- Covers a gantry drive of a laser cutter. It must come off without unplugging a cable.
- Datum, gantry at the front: x right from the machine's middle, y back from the front face, z from the floor.
- Base plate: outer edge x = 1138, z = 785 to 805, ending at y = 1076. M5 screws in that edge, z = 795, y = 845 and 945, also hold a chain arm outside the cover.
- Motor: 130 square about x = 1064, y = 915, top at 1083. It needs air, and a clamp screw facing outward must be reachable.
- Vent plate, 240 x 260, outside: M4 at ±108 and ±118 about y = 972, z = 1002.
- Inner wall: x = 902, with a ledge at z = 1158; M5 nuts at x = 930, y = 850 and 1108.
- Cables: 85 wide about y = 1026, in from the right at z = 826 to 864, up at x = 1020, out over the inner wall on a tray from y = 890.
- In front, another cover ends at y = 808. Behind, bellows begin at y = 1080, top 850.
- 200 yearly.

Cables that come in from the side and leave over the top rule out holes. Every opening has to reach an edge, so that the cover lifts straight up and leaves them lying. I make it from 2 mm DC01, laser-cut, folded and powder-coated, with only an outer side, a top and a back. The inner wall and the cover in front close the rest.

The side has a notch 94 wide, open below, for the bundle. The top has one open toward the inner wall, which also clears the tray. Two slots, open below, drop over the chain arm's screws. These need only be loosened, while two screws on the ledge hold the top.

Below z = 852 the side's notch runs on to the step at y = 1079, and is 100 wide. At 94 all the way down it would leave a tongue of sheet behind it, 6 wide and 50 long. At a yield of 200 N/mm², 6 x 2² / 4 x 200 / 50 = 24 N at its tip would bend that for good, so it wouldn't survive handling. Above z = 852 the notch's rear edge stays at y = 1073, where the rubber strip clipped on it clears the plate on the base plate's end, at 1076. Below, the strip has no edge to grip behind, so I ask its designer to cut it from 214 to 169.

The top at 1160 leaves 75 above the motor. Behind the base plate the cover steps up to z = 852, so it can reach back to y = 1122 over the bellows and give the cables room to turn. A 196 x 230 opening beside the motor lets heat out and a key in; its vent plate is held by self-clinching M4 nuts.

The part in build123d (millimetres):

```python
"""Right drive cover. Lifts off upward; its notches leave the cables where they lie."""

import math
from build123d import *

T = 2
SEAM = 0.5  # half the gap between two panels
CLEAR = {3: 3.4, 4: 4.5, 5: 5.5, 6: 6.6, 8: 9, 10: 11}  # clearance holes
CLINCH_HOLE = {4: 5.4, 5: 6.4}
HALF = 1140
INNER = 900  # half width between the corner posts, and between the side tubes
BED_TOP = 720
BLOCK_30 = (45, 6, 60, 98, 70, 40, 8, 10)
PAD = (110, 2000, 17)
GROUT_T = 3
PAD_TOP = BED_TOP + GROUT_T + PAD[2]
SADDLE_X = (INNER + 2 * T, HALF - T)
SADDLE_T = 20
SADDLE_Z = (PAD_TOP + BLOCK_30[0], PAD_TOP + BLOCK_30[0] + SADDLE_T)
BOX_Y, BOX_TOP = (809, 1122), 1160
BOX_STEPS = ((1046, 802), (1079, 852))
BOX_SCREWS, ARM_SCREWS, EDGE_Z = (845, 1030), (845, 945), sum(SADDLE_Z) / 2
LEDGE_X, LEDGE_SCREWS = 956, [(930, y) for y in (850, 1108)]
VENT_PLATE, VENT_AT, VENT_HOLES = (240, 260), (972, 1002), [(y, z) for y in (-108, 108) for z in (-118, 118)]
X_TRAY_Y = (890, 1078)
RISE_Y = 1026
DROP_Y = 1072
SIDE_NOTCH, RISE_NOTCH, DROP_NOTCH = ((RISE_Y, SADDLE_Z[1] + 2), (94, 60, 6)), ((LEDGE_X + 4, RISE_Y), (110, 95, 12)), ((LEDGE_X + 4, DROP_Y), (50, 140, 12))
X, Y, Z = Vector(1, 0, 0), Vector(0, 1, 0), Vector(0, 0, 1)
CUT = Mode.SUBTRACT
UPRIGHT = (Align.CENTER, Align.CENTER, Align.MIN)


def across(axis):
    """The sketch plane square to an axis, and the way along it. Sketches read (y, z), (x, z) and (x, y)."""
    return (axis, axis.z_dir) if isinstance(axis, Plane) else {"X": (Plane.YZ, X), "Y": (Plane.XZ, Y), "Z": (Plane.XY, Z)}[axis]


def bent_line(points, closed):
    """Lines and arcs through corners (a, b) or (a, b, radius)."""
    spots, runs = [Vector(*p[:2]) for p in points], []
    for k, (p, corner) in enumerate(zip(points, spots)):
        if len(p) == 2:
            runs.append([corner])
            continue
        back, ahead = (spots[k - 1] - corner).normalized(), (spots[(k + 1) % len(spots)] - corner).normalized()
        half = math.radians(back.get_angle(ahead)) / 2
        reach = p[2] / math.tan(half)
        runs.append([corner + back * reach, corner + (back + ahead).normalized() * (p[2] / math.sin(half) - p[2]), corner + ahead * reach])
    edges = []
    for run, following in zip(runs, runs[1:] + runs[:closed]):
        edges += [Edge.make_three_point_arc(*run)] if len(run) == 3 else []
        edges += [Edge.make_line(run[-1], following[0])] if (run[-1] - following[0]).length > 1e-6 else []
    return Wire(edges)


def oblong(a, b, width, height, radius=0):
    """The corners of a rectangle about (a, b)."""
    return [(a + i * width / 2, b + k * height / 2, radius)[:3 if radius else 2] for i, k in ((-1, -1), (1, -1), (1, 1), (-1, 1))]


def prism(axis, start, end, *outlines, mode=Mode.ADD):
    """Extrudes outlines (lists of corners, or faces) from start to end along an axis."""
    plane, way = across(axis)
    faces = [Face(bent_line(o, True)) if isinstance(o, list) else o for o in outlines]
    extrude([Pos(way * start) * plane.location * face for face in faces], amount=end - start, dir=way, mode=mode)


def block(xs, ys, zs, mode=Mode.ADD):
    """A box between three pairs of limits."""
    with Locations(tuple(sum(pair) / 2 for pair in (xs, ys, zs))):
        Box(*(abs(b - a) for a, b in (xs, ys, zs)), mode=mode)


def rounds(points, way, d, length, mode=Mode.ADD):
    """Cylinders that start at the points and run along way."""
    with Locations(*[Plane(p, z_dir=way).location for p in points]):
        Cylinder(d / 2, length, align=UPRIGHT, mode=mode)


def holes(points, way, d, depth=T):
    rounds(points, way, d, depth, CUT)


def folded(axis, start, end, *path, t=T, radius=None):
    """Sheet folded along path, which runs on the outside of its first bend; the inside radius is t unless given."""
    spots = [Vector(*p) for p in path]
    ways = [(b - a).normalized() for a, b in zip(spots, spots[1:])]
    turns = [math.copysign(1, a.cross(b).Z) for a, b in zip(ways, ways[1:])]
    normals = [Z.cross(way) * turns[0] for way in ways]
    shifts = [normals[0], *((a + b) / (1 + a.dot(b)) for a, b in zip(normals, normals[1:])), normals[-1]]
    faces = []
    for depth in (0, t):
        radii = [(), *(((radius or t) + (t - depth if turn == turns[0] else depth),) for turn in turns), ()]
        faces.append([(*tuple(p + shift * depth)[:2], *r) for p, shift, r in zip(spots, shifts, radii)])
    prism(axis, start, end, faces[0] + faces[1][::-1])


port = True

(front, back), ((y0, z0), (y1, z1)), wall, foot = BOX_Y, BOX_STEPS, SADDLE_X[0] - T, SADDLE_Z[0] + 1
(mouth, middle), (width, depth, radius) = RISE_NOTCH if port else DROP_NOTCH
with BuildPart() as part:
    prism("X", HALF - T, HALF, [(front, foot), (y0, foot), (y0, z0 - 12), (y1, z0), (y1, z1), (back - 3 * T, z1), (back - 3 * T, BOX_TOP - 3 * T), (front, BOX_TOP - 3 * T)])
    folded("Y", front, back - 3 * T, (wall, BOX_TOP), (HALF, BOX_TOP), (HALF, BOX_TOP - 20))
    block((wall, HALF - 3 * T), (back - 3 * T, back), (BOX_TOP - T, BOX_TOP))
    folded("Z", z1, BOX_TOP - 3 * T, (wall + T + SEAM, back), (HALF, back), (HALF, back - 20))
    block((wall + T + SEAM, HALF - 3 * T), (back - T, back), (BOX_TOP - 3 * T, BOX_TOP - T - SEAM))
    prism("X", HALF - T, HALF, oblong(*VENT_AT, VENT_PLATE[0] - 44, VENT_PLATE[1] - 30, 8), mode=CUT)
    holes([(HALF, VENT_AT[0] + y, VENT_AT[1] + z) for y, z in VENT_HOLES], -X, CLINCH_HOLE[4])
    holes([(x, y, BOX_TOP) for x, y in LEDGE_SCREWS], -Z, CLEAR[5])
    block((wall, mouth), (X_TRAY_Y[0] + 2 * T, middle + width / 2), (BOX_TOP - T, BOX_TOP), CUT)  # round the tray's tongue
    prism("Z", BOX_TOP - T, BOX_TOP, oblong(mouth, middle, 2 * depth, width, radius), mode=CUT)
    if port:
        (y, z), (width, depth, radius) = SIDE_NOTCH
        prism("X", HALF - T, HALF, oblong(y, z, width, 2 * depth, radius), *[oblong(y, foot, CLEAR[5], 2 * (EDGE_Z - foot) + CLEAR[5], CLEAR[5] / 2) for y in ARM_SCREWS], mode=CUT)
        block((HALF - T, HALF), (y, y1), (foot, z1), CUT)  # on to the step, so that no tongue of sheet is left behind the notch
    else:
        holes([(HALF, y, EDGE_Z) for y in BOX_SCREWS], -X, CLEAR[5])

result = part.part
```
